This cover closes a toy robot's wheel gearbox and carries the axle's outer end. Datum: axle line; x across, y up, z outward from the robot's middle.

- Gear plate: face at z 18.5, 41.2 mm wide, y -32 to 14.8, upper corners cut. 2.2 mm screws at (16.8, 5) and (-17, -29.2); a 1.8 mm locating hole at (-16.8, 5), a slot at (17, -29.2).
- Gears (diameter, top): axle 23.8, z 32.6; (2.2, -14.9) 18.8, z 29.2; (-8.7, -11) 18.8, z 32.7; motor pinion (-8.3, -19.8) 6, z 26.
- The two 18.8 mm gears turn on 2 mm pins, ending at z 32.3 and 34.9, which need backing.
- Robot's side wall: inner face z 36.5; holes of 12.6 mm round the axle and 4.2 mm at (0, -17).
- Wheel hub from z 40.2.
- Axle 4 mm, 150 rpm, greased; wheel load 4 N at z 48; inner bearing z 17 to 24.5.
- 120,000 a year.

With the wheel outside both bearings, the cover takes more than the wheel's load: 4 x (48 - 20.7) / (36.2 - 20.7) = 7 N. On a bore 4 mm wide and 7 mm long that is 0.25 MPa, so a greased bore moulded in the ABS is enough, at 4.12 mm and widening slightly inward.

The cover is a cup of joined round lobes, one over each gear, with 1.5 mm walls and about 0.4 mm or more round the teeth. The round lobes follow the gears and stiffen the wall. A flange closes on the plate.

Two short dowels enter the plate's hole and slot, so that the moulded pitches of the two pieces need not agree exactly. The holes for the gear pins are 2.2 mm, and only back them.

The axle boss passes through the robot's wall and ends 0.5 mm short of the wheel's hub. A collar round it lies 0.2 mm behind the wall, and a peg in the small hole stops the gearbox from turning.

The part in FreeCAD (millimetres):

```python
"""Gear cover."""

import math
import FreeCAD as App
import Part
from FreeCAD import Vector

WALL = 1.8  # outer shells
THIN = 1.5  # inner mouldings and trims
DRAFT = 1
CORE_DRAFT = 0.6  # ribs, bosses and bores
ROOT_R = 0.6
PILOT = {2.2: 1.8, 2.6: 2.1}  # tapping screw: its hole
PIN_D = 2
HULL_X = 38.3
MODULE = 0.5
PINION_TEETH, WHEEL_TEETH, OUTPUT_TEETH = 10, 36, 46
COMPOUND_L = 6
OUTPUT_W = 3
STAGE = 3.5  # from one compound gear to the next, along their pins
END_PLAY = 0.15
FIRST_CENTRES, LAST_CENTRES = (MODULE * (PINION_TEETH + teeth) / 2 + 0.05 for teeth in (WHEEL_TEETH, OUTPUT_TEETH))
GEAR_BOSS_D = 3.9
PIN_PLAY = 0.2  # a pin is set by the plate that it is pressed in; the hole for its other end only backs it
AXLE_D = 4
PLATE_Z, COVER_Z, GEAR_Z, OUTPUT_Z = 17, 35, 23.2, 29.6
GEAR_PLATE = [(20.6, -32), (20.6, 8), (13, 14.8)]
POSTS = [(16.8, 5), (17, -29.2)]
DRIVE_MOTOR = (-8.3, -19.8)
AXLE_BOSS_D, AXLE_BOSS_Z, COVER_PEG = 12.4, 39.7, (0, -17)
CUP_MIDDLE = (-3, -11)  # the seams of the lobes face this point, where the lobes overlap


def tan(degrees):
    return math.tan(math.radians(degrees))


def polar(radius, degrees, centre=(0, 0)):
    return centre[0] + radius * math.cos(math.radians(degrees)), centre[1] + radius * math.sin(math.radians(degrees))


def bearing(a, b):
    return math.degrees(math.atan2(b[1] - a[1], b[0] - a[0]))


def apex(a, from_a, b, from_b, way):
    """The point at these distances from a and b."""
    base = math.dist(a, b)
    return polar(from_a, bearing(a, b) + way * math.degrees(math.acos((base**2 + from_a**2 - from_b**2) / (2 * base * from_a))), a)


def flip(points, side=-1):
    return [(side * p[0], *p[1:]) for p in points]


def both(half):
    return half + flip(half[::-1])


def inset(outline, by):
    """The outline with every edge moved inward."""
    ring = list(zip(outline, outline[1:] + outline[:1]))
    way = math.copysign(1, sum(a[0] * b[1] - b[0] * a[1] for a, b in ring))
    normals = [polar(way, bearing(a, b) + 90) for a, b in ring]
    return [tuple(p[k] + by * (m[k] + n[k]) / (1 + m[0] * n[0] + m[1] * n[1]) for k in (0, 1)) for p, m, n in zip(outline, normals[-1:] + normals, normals)]


def prism(outline, root, tip, draft=DRAFT):
    """A drafted extrusion: the outline holds at the root, and narrows toward the tip."""
    wires = []
    for z, by in ((root, 0), (tip, abs(tip - root) * tan(draft))):
        points = [Vector(x, y, z) for x, y in inset(outline, by)]
        wires.append(Part.makePolygon(points + points[:1]))
    return Part.makeLoft(wires, True, True)


def rod(centre, root, tip, d, draft=CORE_DRAFT):
    """A round boss or hole, d across at the root, which narrows toward the tip."""
    length = abs(tip - root)
    base = Vector(*centre, min(root, tip))
    if not draft:
        return Part.makeCylinder(d / 2, length, base)
    root_r, tip_r = d / 2, d / 2 - length * tan(draft)
    if tip > root:
        return Part.makeCone(root_r, tip_r, length, base)
    return Part.makeCone(tip_r, root_r, length, base)


def edges_at(shape, z):
    """The edges that lie flat at this height."""
    return [e for e in shape.Edges if e.BoundBox.ZMin > z - 0.01 and e.BoundBox.ZMax < z + 0.01]


DRIVE_FIRST = apex((0, 0), LAST_CENTRES + 1, DRIVE_MOTOR, FIRST_CENTRES, 1)
DRIVE_SECOND = apex((0, 0), LAST_CENTRES, DRIVE_FIRST, FIRST_CENTRES, -1)

COVER_SCREWS = [POSTS[0], *flip(POSTS[1:])]  # the cover's dowels lie at the same places, mirrored in x
# a loose gear's place, and the height below which it turns
DRIVE_PINS = [(DRIVE_FIRST, GEAR_Z + COMPOUND_L + END_PLAY), (DRIVE_SECOND, GEAR_Z + STAGE + COMPOUND_L + END_PLAY)]


def cover_lobe(at, r, wall):
    """The cup over one gear, with its round edge and the round at its foot; with wall, the room inside."""
    foot, flange = PLATE_Z + THIN, PLATE_Z + 2 * THIN
    lobe = rod(at, COVER_Z - wall, foot, 2 * (r - wall), -CORE_DRAFT)
    lobe = lobe.makeFillet(ROOT_R + THIN - wall, edges_at(lobe, COVER_Z - wall))
    if not wall:
        lobe = lobe.fuse(rod(at, foot, flange, 2 * (r + THIN), 0)).removeSplitter()
        lobe = lobe.makeFillet(ROOT_R, [e for e in edges_at(lobe, flange) if e.Curve.Radius < r + THIN / 2])
    return lobe.rotated(Vector(*at, 0), Vector(0, 0, 1), bearing(at, CUP_MIDDLE))


def cover_cup(wall):
    """The cup over the gears; with wall, the room inside."""
    rounds = (((0, 0), 13.9), (DRIVE_FIRST, 11.3), (DRIVE_SECOND, 11.3), (DRIVE_MOTOR, 5.8))
    lobes = [cover_lobe(at, r, wall) for at, r in rounds]
    cup = lobes[0].multiFuse(lobes[1:]).removeSplitter()
    return cup.fuse(rod((0, 0), COVER_Z - 2, AXLE_BOSS_Z - wall, AXLE_BOSS_D - 2 * wall)).removeSplitter()


foot, outline = PLATE_Z + THIN, inset(both(GEAR_PLATE), 0.05)
cover = cover_cup(0).common(prism(outline, foot, AXLE_BOSS_Z + 1))
cover = cover.fuse(prism(outline, foot, foot + THIN)).removeSplitter()
cover = cover.multiFuse([
    rod((0, 0), COVER_Z - 1, HULL_X - WALL - 0.2, AXLE_BOSS_D + 4),
    rod(COVER_PEG, COVER_Z - 1, HULL_X - 0.2, 4.05),
]).removeSplitter()
cover = cover.cut(cover_cup(THIN)).removeSplitter()
cover = cover.fuse(rod((0, 0), OUTPUT_Z + OUTPUT_W + END_PLAY, AXLE_BOSS_Z - 1, AXLE_D + 3, -CORE_DRAFT)).removeSplitter()
cover = cover.cut(rod((0, 0), AXLE_BOSS_Z, OUTPUT_Z, AXLE_D + 0.12, -0.5))

ceiling = COVER_Z - THIN
for at, high in DRIVE_PINS:
    cover = cover.fuse(rod(at, high, COVER_Z - 1, GEAR_BOSS_D, -CORE_DRAFT)).removeSplitter()
    if ceiling - high > 2 * ROOT_R:
        middle = Vector(*at, ceiling)
        root = [e for e in edges_at(cover, ceiling) if e.Vertexes[0].Point.distanceToPoint(middle) < GEAR_BOSS_D]
        cover = cover.makeFillet(ROOT_R, root)
    cover = cover.cut(rod(at, high, COVER_Z, PIN_D + PIN_PLAY, 0))

for x, y in COVER_SCREWS:
    cover = cover.cut(rod((x, y), foot, foot + THIN, 2.5, 0))
    cover = cover.fuse(rod((-x, y), foot + 0.1, foot - 1.6, PILOT[2.2] - 0.06, 3)).removeSplitter()  # dowel

result = cover
Part.show(result)
```
